An operator winds 250 m of wet cable onto a drum by hand, often in gloves. This is the piece that the hand holds.

- It turns freely on a bought shoulder screw: shoulder 12 mm across and 90 mm long, head 18 mm across and 8 mm high. The shoulder stands on the flat face of the crank arm.
- The arm's radius is 190 mm, and the drum takes up to 20 N m, so the hand pushes with 105 N.
- No greasing in service; sewage, cleaning agents and frost.
- It must not rattle along the screw by more than 0.5 mm.
- Yearly need: 300.

Acetal runs dry on a steel shoulder and takes up little water, so the grip needs no bush. At 300 a year it is turned from rod, without a mould.

It is 95 mm long, for a gloved hand. The outside is 28 mm across over the outer part and narrows to 22 mm at the crank arm. The outer edge is rounded to 3 mm.

The bore is 12.2 mm, 0.2 mm over the shoulder. It ends at a seat 88.6 mm from the inner face, which leaves a gap of 1.4 mm under the screw's head at 20 °C. In it lies a light stainless wave spring washer for a 12 mm shaft, at most 18 mm across, at least 2 mm high when free and under 1 mm when flat, which holds the grip against the crank arm. A plain seat with 0.4 mm of end play wouldn't do in frost: acetal shrinks by 0.00011 per kelvin and the steel by 0.000016, so at -10 °C the play would be 0.4 + 90 × 30 × 0.000094 = 0.65 mm, 0.15 mm over the limit, and a closer seat would jam in summer heat. With the washer, the gap at -10 °C is 1.4 + 0.25 = 1.65 mm, so the washer is still squeezed by 0.35 mm and nothing rattles. At 60 °C in the sun the gap is 1.4 - 90 × 40 × 0.000094 = 1.06 mm, and the washer isn't yet flat. A 19 mm counterbore takes the washer and the screw's head, and 3 mm of the head stands out. The 105 N spread over 12 × 88.6 mm is only 0.1 MPa, so wear will be slow.

The model, in CadQuery:

```python
"""Crank grip."""

import cadquery as cq

GRIP_D = 28
GRIP_L = 95
GRIP_SCREW = (12, 90, 10, 16, 18, 8)
WASHER_GAP = 1.4  # under the screw's head, for a wave spring washer that takes up the end play

bore, seat, head = GRIP_SCREW[0] / 2 + 0.1, GRIP_SCREW[1] - WASHER_GAP, GRIP_SCREW[4] / 2 + 0.5
grip = (
    cq.Workplane("XZ")
    .moveTo(bore, 0)
    .lineTo(GRIP_D / 2 - 3, 0)
    .lineTo(GRIP_D / 2, GRIP_L * 0.6)
    .lineTo(GRIP_D / 2, GRIP_L - 3)
    .tangentArcPoint((GRIP_D / 2 - 3, GRIP_L), relative=False)
    .lineTo(head, GRIP_L)
    .lineTo(head, seat)
    .lineTo(bore, seat)
    .close()
    .revolve(360, (0, 0), (0, 1))
)

result = grip
```
